When a child pushes something away with a prosthetic hand, the end of the limb is driven against the front wall of the hand's socket. Something must cushion it there.

- Wall: flat and upright, 74 mm wide. It is 6 mm high at the sides and rises at 40° to 14 mm over the middle 55 mm. The corners of this outline are rounded.
- Above its top edge the socket's roof slopes back over the limb, at 60° to the limb's axis, for 10 mm. Two vents about 6 mm wide pierce this slope from 16.5 mm above the rim upward, 19 mm either side of the middle.
- The socket is open below, and the rim's inner edge is bevelled by 1 mm.
- The limb's end is 5 mm from the wall.
- Load: 30 N end-on, against bare skin.
- 50 hands a year, one in each, all scaled to their wearers. It goes in through the open underside and stays put in use.

Skin needs a soft face without a hard edge at the top of the wall, so one piece covers both the wall and the start of the slope. It is cut from 5 mm firm self-adhesive foam, which fills the gap to the limb. A knife and a scaled outline suit fifty different sizes.

The lower part is 70 mm wide and starts 1 mm up, clear of the bevelled rim. Its upper corners are cut back to follow the wall's falling sides. A flap 48 mm wide continues from the middle and is bent 8.5 mm up the slope as the pad is stuck in. The narrower flap stays clear of the socket's rounded corners.

The upright face below the bend measures about 670 mm², so 30 N presses with only 0.045 MPa.

The model, in FreeCAD:

```python
"""End pad. Foam on the socket's end wall, against which a push on the fingers drives the limb.
Origin in the middle of the hand at the rim's height, 14 mm in front of the wall; X runs toward the wrist, Z up."""

import math

import FreeCAD as App
import Part
from FreeCAD import Vector

STRAP_ROWS = [(22, 37.2, 25.3, 28), (60, 34, 40.6, 18)]  # x, half width, roof, half roof
ROOM_ROWS = [(14, 37, 14, 27.5), (19, 37.2, 22.7, 27.8), *STRAP_ROWS, (73, 34, 41.5, 15), (99, 34, 41.5, 15)]
SKIN_EDGE = 1
END_PAD_T, END_PAD_R, END_PAD_FLAP = 5, 10, 8.5  # thickness, outer radius of its bend, and length up the slope
END_PAD = [(35, SKIN_EDGE), (35, 6), (29, 11), (24, 11)]  # y, z round one side up to the flap


def both_sides(half):
    """Corners of the +Y side, followed by their mirror images."""
    return half + [(-y, z) for y, z in reversed(half) if y]


def end_pad_path():
    """Up the socket's end wall and on along the slope above it, in (x, z)."""
    foot, top = (Vector(x, 0, roof) for x, _, roof, _ in ROOM_ROWS[:2])
    end = foot + (top - foot).normalize() * END_PAD_FLAP
    return [Vector(foot.x, 0, END_PAD[0 - 1][1]), foot, end]


def flap_profile(path):
    """The pad's thickness along the path, with both sides of the bend round one centre."""
    start, corner, end = path
    turn = Vector(0, 0, 1).getAngle(end - corner)
    centre = corner + Vector(END_PAD_R, 0, -END_PAD_R * math.tan(turn / 2))

    def on_bend(radius, angle):
        return centre + Vector(-radius * math.cos(angle), 0, radius * math.sin(angle))

    inner_r = END_PAD_R - END_PAD_T
    outer = [on_bend(END_PAD_R, angle) for angle in (0, turn / 2, turn)]
    inner = [on_bend(inner_r, angle) for angle in (turn, turn / 2, 0)]
    inner_start = start + Vector(END_PAD_T, 0, 0)
    inner_end = end + Vector(math.cos(turn), 0, -math.sin(turn)) * END_PAD_T
    curves = [
        Part.LineSegment(start, outer[0]),
        Part.Arc(*outer),
        Part.LineSegment(outer[2], end),
        Part.LineSegment(end, inner_end),
        Part.LineSegment(inner_end, inner[0]),
        Part.Arc(*inner),
        Part.LineSegment(inner[2], inner_start),
        Part.LineSegment(inner_start, start),
    ]
    return Part.Face(Part.Wire([curve.toShape() for curve in curves]))


path = end_pad_path()
corners = [Vector(path[1].x, y, z) for y, z in both_sides(END_PAD)]
pad = Part.Face(Part.makePolygon(corners + corners[:1])).extrude(Vector(END_PAD_T, 0, 0))

half_flap = END_PAD[-1][0]
flap = flap_profile(path).translated(Vector(0, -half_flap, 0)).extrude(Vector(0, 2 * half_flap, 0))

result = pad.fuse(flap).removeSplitter()
Part.show(result)
```
